- One of two pins that locate a lift-off rinse bath on a sheet-metal lid, so that electrodes always come down in the same spot.
- Datum: top of the lid, on the pin's axis.
- Lid: 1.2 mm stainless with a 4.5 mm hole, reached from below by an M4 x 6 screw.
- Bath floor: plastic, with a hole 8.2 mm across and 12 mm deep. The bath must stand on the lid, not on the pin.
- The pins stand 31 mm from the bath's centre, 165° apart.
- The bath may shift sideways by 0.3 mm at most.
- It is set down by hand, often without a view of the pins.
- Load: sideways knocks only.
- Water, alcohol and dilute acetic acid stand around the foot.
- 300 a year.

A shift of 0.3 mm at most, in an 8.2 mm hole, leads to a shank of 7.8 mm: 0.2 mm to each side. Two pins then enter together as long as their spacing is within 0.4 mm of that of the bath's holes. The screws alone don't ensure this: each has 0.25 mm of play to each side in the lid's 4.5 mm hole, so the spacing could be 0.5 mm out. The screws must therefore be tightened while both pins stand in a drilled plate, 5 mm thick, with two 7.9 mm holes 61.5 mm apart. It keeps the spacing within 0.1 mm, and 4.5 mm of each straight shank stands out above it, where soft-jawed pliers keep the round pin from turning with its screw.

The height is 11.5 mm. That leaves 0.5 mm under the end of the 12 mm hole, so the bath's weight goes to the lid. The top 2 mm taper by 1 mm a side, and the bath finds the pins by feel.

An M4 thread, 6 mm deep, takes the screw from below. After the lid, 4.8 mm of it is engaged, more than one diameter, which is ample for sideways knocks. The flat foot, just over 7 mm across, covers the lid's 4.5 mm hole.

Stainless 303 stands the rinse liquids and turns cleanly, so the pin comes complete off a lathe and needs no coating.

The model, in build123d:

```python
"""Bath pin."""

from build123d import *

DOWN = (0, 0, -1)
HANGING = (Align.CENTER, Align.CENTER, Align.MAX)
CUT = Mode.SUBTRACT
PITCH = {3: 0.5, 4: 0.7, 5: 0.8, 6: 1, 8: 1.25}
BATH_PIN = (7.8, 11.5)


def facing(way, *points):
    """Places whose z points along way."""
    return [Plane(origin=p, z_dir=way).location for p in points]


def holes(places, d, depth=8):
    with Locations(*[p * Pos(Z=0.01) for p in places]):
        Cylinder(d / 2, depth + 0.01, align=HANGING, mode=CUT)


def tapped(places, size, depth):
    """Blind threads, drilled three pitches deeper."""
    holes(places, size, depth)
    holes(places, round(size - PITCH[size], 1), depth + 3 * PITCH[size])


def corner(sketch, at):
    return sketch.vertices().sort_by_distance((*at, 0))[0]


def turned(points, edge=0.5):
    """Revolves a half section (radius, z), given anticlockwise, with its outer corners broken."""
    with BuildSketch(Plane.XZ) as section:
        Polygon(*points, align=None)
        for a, b, c in zip(points[-1:] + points, points, points[1:] + points[:1]):
            u, v = Vector(*b) - Vector(*a), Vector(*c) - Vector(*b)
            if edge and b[0] > 0 and u.normalized().cross(v.normalized()).Z > 0.99 and min(u.length, v.length) > 1.9 * edge:
                chamfer(corner(section, b), edge)
    revolve(section.sketch, Axis.Z)


d, high = BATH_PIN
with BuildPart() as part:
    turned([(0, 0), (d / 2, 0), (d / 2, high - 2), (d / 2 - 1, high), (0, high)], 0.3)
    tapped(facing(DOWN, (0, 0, 0)), 4, 6)

result = part.part
```
